I need the long side wall of the palletizing cell's plinth, two per cell, 600 a year. Measure along from the plinth's operator end and up from the floor. The deck's underside is at 128, and the end walls' inner faces are at 10 and 1,540. Two fork tubes, 200 x 100 outside with 5 walls, butt against the inside at 700 and 1,050, tops at 128. Forks are up to 150 x 50, and the cell weighs up to 600 kg.

Levelling feet stand just inside at 300 and 1,470. Their lock nuts lie below 45 and need a spanner from outside, with about 100 of swing. An outrigger bolts on with four M8 at 1,450 and 1,530, heights 70 and 115. An M18 x 1 pallet sensor sits at 1,372, height 112, and a hand must get to its nut. Pallet trucks will hit this wall. Keep it 5 off the floor.

Everything here is a flat outline with holes, so it is laser-cut from 10 mm S235, tapped in a jig, and welded and powder-coated with the plinth. Ten millimetres takes knocks and gives the M8 and M18 threads enough length without welded nuts.

The plate is 1,530 long and runs from 6 to 128 above the floor. The fork windows are 190 wide and 80 high, from 33 to 113, which leaves a 150 x 50 fork plenty of room. Their top edge is 10 below the tube's roof, so a rising fork bears on the two skirts first, with 15 mm of plate and the deck above it.

In front of each foot a notch 100 wide opens from the lower edge up to 45, for the spanner. The sensor's nut is reached through a 110 x 60 hand hole centred at 1,287, beside the sensor. Inner corners are rounded by 8, so that no sharp corner starts a crack.

The part in CadQuery (millimetres):

```python
"""Side skirt."""

import cadquery as cq

DECK_Z = 140
PLINTH_LIFT = 6
PLINTH_L = 1550  # far end
DECK_T, SKIRT_T = 12, 10
FORK_W, FORK_H, FORK_WALL, FORK_Y = 200, 100, 5, (700, 1050)  # fork pockets
FOOT_PLATE_Z = 45
FOOT_Y, SPANNER_GAP = (300, 1470), 100  # the levelling feet, and the notch in front of each
EYE_SHORT, EYE_Z = 8, 112  # a pallet's sensor looks at its side, so far short of its stops
HAND_HOLE = (110, 60, 8, 1287, 85)
RIGGER_Y = 1490
RIGGER_SCREWS = [(y, z) for y in (-40, 40) for z in (70, 115)]
SENSOR_M = 18
PALLET = (1000, 1200, 150)
PALLET_Y = 780
PALLET_HOME = PALLET_Y + PALLET[1] / 2
PALLET_EYE = PALLET_HOME - EYE_SHORT, EYE_Z


def windows(width, height, k, points):
    """Cutters for windows with corners of radius k, centred on the points."""
    return cq.Workplane("XY").pushPoints(points).rect(width, height).extrude(SKIRT_T).edges("|Z").fillet(k)


SKIRT_TOP = DECK_Z - DECK_T

pockets = windows(
    FORK_W - 2 * FORK_WALL,
    FORK_H - 2 * FORK_WALL - 10,
    8,
    [(y, SKIRT_TOP - FORK_H / 2 - 5) for y in FORK_Y],
)
width, height, k, x, y = HAND_HOLE
hand_hole = windows(width, height, k, [(x, y)])
# centred on the lower edge, so that only the upper corners are round
notches = windows(SPANNER_GAP, 2 * (FOOT_PLATE_Z - PLINTH_LIFT), 8, [(y, PLINTH_LIFT) for y in FOOT_Y])

result = (
    cq.Workplane("XY")
    .box(PLINTH_L - 2 * SKIRT_T, SKIRT_TOP - PLINTH_LIFT, SKIRT_T, centered=False)
    .translate((SKIRT_T, PLINTH_LIFT, 0))
    .cut(notches)
    .cut(pockets)
    .cut(hand_hole)
)
result = (
    cq.Workplane("XY")
    .add(result)
    .pushPoints([(RIGGER_Y + y, z) for y, z in RIGGER_SCREWS])
    .circle(8 / 2)
    .cutBlind(SKIRT_T)
    .pushPoints([PALLET_EYE])
    .circle(SENSOR_M / 2)
    .cutBlind(SKIRT_T)
)
```
